Small polyurethane rubber barrels on a robot's sideways-rolling wheel need a bearing, since rubber on steel would drag. Each barrel is 22 mm long with a 6 mm bore, and turns on a fixed 3 mm steel pin between two plastic faces 22.8 mm apart. The rubber must touch neither pin nor faces. One barrel carries 25 N in normal running and up to 200 N for a moment. It turns slowly and in short spells, indoors, and nobody will oil it. The yearly need is 180.

Dry, slow running on steel suits acetal, and a plain sleeve can be turned, bored and parted off the bar in one chucking, which is quick enough for 180 a year.

The outside is 6.1 mm, 0.1 mm over the barrel's bore, so the sleeve is pressed in and turns with the rubber. A 0.3 mm chamfer at both ends starts it without shaving the bore.

At 22.4 mm it stands 0.2 mm proud of the barrel at each end. The acetal therefore meets the side faces first, and 0.4 mm of total end play remains.

The bore is 3.1 mm, for 0.1 mm of running clearance on the pin. Bearing pressure is 25 / (3 x 22.4) = 0.4 MPa in normal running and 3 MPa at the peak, both light for acetal. The wall comes to 1.5 mm.

The model, in build123d:

```python
"""Roller core. The roller's bearing: pressed in until it stands equally proud at both ends, so that the rubber rubs on neither pin nor spokes."""

from build123d import *

ROLLER_L = 22
ROLLER_BORE = 6
ROLLER_EDGE = 0.3
ROLLER_CORE_D, ROLLER_CORE_L, ROLLER_CORE_BORE = ROLLER_BORE + 0.1, ROLLER_L + 0.4, 3.1

with BuildPart() as core:
    Cylinder(ROLLER_CORE_D / 2, ROLLER_CORE_L)
    chamfer(core.edges().filter_by(GeomType.CIRCLE), ROLLER_EDGE)
    Hole(ROLLER_CORE_BORE / 2)

result = core.part
```
